Shaft of a 1 kW servo motor: 9.54 N m peak, 4500 r/min, 686 N across its end, 196 N along it toward the rear. Datum: the mounting flange, z = 0, plus toward the load.
- Coupling: 24 h6, 40 long, end at z = 45; key 8 x 7 x 32; M8 thread.
- Optional oil seal for a 30 mm shaft, z = -4 to 3, slid on from the load end.
- Front bearing 30 x 62 x 16, front face at z = -7.5, fixes the shaft both ways.
- Rotor: pressed-on rings and yokes of 22 bore, z = -37.5 to -90.5.
- Rear bearing 17 x 40 x 12, front face at z = -93.
- Bracket hole of 15.6, z = -106.5 to -109.8.
- Encoder hub: 10 mm bore, z = -113.5 to -127, clamped endwise by an M4 screw.
- 12,000 a year.

The neighbours fix most diameters; my task is to order them so that everything can be pressed on. A collar 36 across and 3 wide stops the front bearing, and a circlip groove on its other side locks it. Behind the collar the shaft only gets thinner: 28, 22, 17, 15, 10. Rings and yokes slide on from the rear and stop against the 28 mm waist.

The hardest-worked section is the start of the 22 mm seat. The rear bearing carries 497 N, 61.5 mm away: 30.6 N m over 1,045 mm³ is 29 MPa. Plain C45 has ample reserve, so strength asks for no alloy steel or hardening. The oil seal does ask for hardening: plain C45 is about 200 HB, under 20 HRC, and the lip would wear a groove in it and leak. So the land from z = 3 to -4 is induction-hardened between turning and grinding, to 55 HRC because the lip rubs at 7.1 m/s, and at least 0.5 mm deep once ground. C45 takes that, so the steel stays.

It is turned from both ends, then journals and seats are ground between centres, which keeps them concentric. The yoke seat is 22.04 for a press fit. A cone from 28.6 to 30 leads the seal's lip on, and an R1 root eases the step at the 24 mm end. The keyway runs out at the end.

CAD program (FreeCAD, mm):

```python
"""Shaft."""

import math
import FreeCAD as App
import Part
from FreeCAD import Vector

SHAFT_END = 45
FRONT_BEARING_AT = -7.5  # front face
CORE_FRONT = -41.5
REAR_BEARING_AT = -93  # front face
DISC_AT = -129  # the disc's seat
LEAD_IN, EDGE = 0.5, 0.3
PITCH = {3: 0.5, 4: 0.7, 5: 0.8, 8: 1.25}
TAP_DRILL = {3: 2.5, 4: 3.3, 5: 4.2, 8: 6.8}
DRILL_POINT = 140
PILOT_H = 3
SHAFT_D, SHAFT_USABLE, SHAFT_CHAMFER = 23.99, 40, 1
SHOULDER_D, ROOT_FILLET = 28.6, 1  # a cone leads the optional seal from the shoulder onto its land, which starts at the pilot's face
KEYWAY_W = 8
KEYWAY_DEPTH = 4
KEYWAY_LENGTH = 36
END_THREAD = 16
FRONT_BEARING, REAR_BEARING = (30, 62, 16), (17, 40, 12)  # 6206 and 6203
JOURNAL_FIT = 0.01
CLIP_GROOVE_D = 28.6
CLIP_GROOVE_W = 1.6
COLLAR_D, COLLAR_W, WAIST_D, THROAT_D = 36, 3, 28, 15
YOKE_BORE = 22
ROTOR_FIT = 0.04
STUB_D, STUB_LENGTH, STUB_THREAD = 9.99, 15, 10  # g6
BALANCE_W = 4
HUB_FLOOR = -2
SHAFT_REAR = DISC_AT - HUB_FLOOR


def point_of(d):
    return d / 2 / math.tan(math.radians(DRILL_POINT / 2))


def drill_depth(size, thread):
    return thread + 2 * PITCH[size]


def turned(points):
    """A solid of revolution about Z from (radius, z) points."""
    outline = [Vector(r, 0, z) for r, z in points]
    face = Part.Face(Part.makePolygon(outline + outline[:1]))
    return face.revolve(Vector(0, 0, 0), Vector(0, 0, 1), 360)


def tapped(size, thread):
    """A countersunk, threaded blind hole down from z = 0 that ends in the drill's point."""
    d, depth = TAP_DRILL[size], drill_depth(size, thread)
    return turned([
        (0, 0),
        (size / 2 + LEAD_IN, 0),
        (size / 2, -LEAD_IN * math.sqrt(3)),
        (size / 2, -thread),
        (d / 2, -thread),
        (d / 2, -depth),
        (0, -depth - point_of(d)),
    ])


FRONT_COLLAR = FRONT_BEARING_AT - FRONT_BEARING[2]
YOKE_SEAT_FROM = CORE_FRONT + BALANCE_W
REAR_JOURNAL_END = REAR_BEARING_AT - REAR_BEARING[2] - 1
SHOULDER_AT = SHAFT_END - SHAFT_USABLE
SHAFT_FRONT_STEPS = [
    (SHAFT_D, SHAFT_END, SHOULDER_AT, SHAFT_CHAMFER, SHAFT_CHAMFER),
    # the seal's land, z = 3 to -4, is induction-hardened to 55 HRC, 0.5 or more deep once ground
    (FRONT_BEARING[0] + JOURNAL_FIT, SHOULDER_AT, FRONT_COLLAR, (FRONT_BEARING[0] - SHOULDER_D) / 2, SHOULDER_AT - PILOT_H),
    (COLLAR_D, FRONT_COLLAR, FRONT_COLLAR - COLLAR_W, LEAD_IN, LEAD_IN),
]
SHAFT_REAR_STEPS = [
    (STUB_D, SHAFT_REAR, SHAFT_REAR + STUB_LENGTH, LEAD_IN, LEAD_IN),
    (THROAT_D, SHAFT_REAR + STUB_LENGTH, REAR_JOURNAL_END, LEAD_IN, LEAD_IN),
    (REAR_BEARING[0] + JOURNAL_FIT, REAR_JOURNAL_END, REAR_BEARING_AT, LEAD_IN, LEAD_IN),
    (YOKE_BORE + ROTOR_FIT, REAR_BEARING_AT, YOKE_SEAT_FROM, EDGE, SHAFT_CHAMFER),
    (WAIST_D, YOKE_SEAT_FROM, FRONT_COLLAR - COLLAR_W, LEAD_IN, LEAD_IN),
]


def stepped(steps):
    """The (radius, z) points of a row of steps, from the shaft's end inward."""
    return [p for d, start, end, across, along in steps for p in ((d / 2 - across, start), (d / 2, start + math.copysign(along, end - start)), (d / 2, end))]


shaft = turned([(0, SHAFT_END), *stepped(SHAFT_FRONT_STEPS), *stepped(SHAFT_REAR_STEPS)[::-1], (0, SHAFT_REAR)])
root = [
    e for e in shaft.Edges
    if isinstance(e.Curve, Part.Circle)
    and abs(e.Curve.Radius - SHAFT_D / 2) < 1e-4
    and abs(e.Curve.Center.z - SHOULDER_AT) < 1e-4
]
shaft = shaft.makeFillet(ROOT_FILLET, root)

groove_at = Vector(0, 0, FRONT_BEARING_AT)
clip_groove = Part.makeCylinder(COLLAR_D / 2, CLIP_GROOVE_W, groove_at).cut(
    Part.makeCylinder(CLIP_GROOVE_D / 2, CLIP_GROOVE_W, groove_at)
)

# the keyway is open at the shaft's end and round at the other
floor = SHAFT_D / 2 - KEYWAY_DEPTH
half_w = KEYWAY_W / 2
key_end = SHAFT_END - KEYWAY_LENGTH
a = Vector(-half_w, floor, SHAFT_END + 1)
b = Vector(-half_w, floor, key_end + half_w)
c = Vector(half_w, floor, key_end + half_w)
d = Vector(half_w, floor, SHAFT_END + 1)
keyway = Part.Face(Part.Wire([
    Part.LineSegment(a, b).toShape(),
    Part.Arc(b, Vector(0, floor, key_end), c).toShape(),
    Part.LineSegment(c, d).toShape(),
    Part.LineSegment(d, a).toShape(),
])).extrude(Vector(0, KEYWAY_DEPTH + 1, 0))

end_hole = tapped(8, END_THREAD).translated(Vector(0, 0, SHAFT_END))
stub_hole = tapped(4, STUB_THREAD)
stub_hole.Placement = App.Placement(Vector(0, 0, SHAFT_REAR), App.Rotation(Vector(1, 0, 0), 180))

for tool in (clip_groove, keyway, end_hole, stub_hole):
    shaft = shaft.cut(tool)

result = shaft
Part.show(result)
```
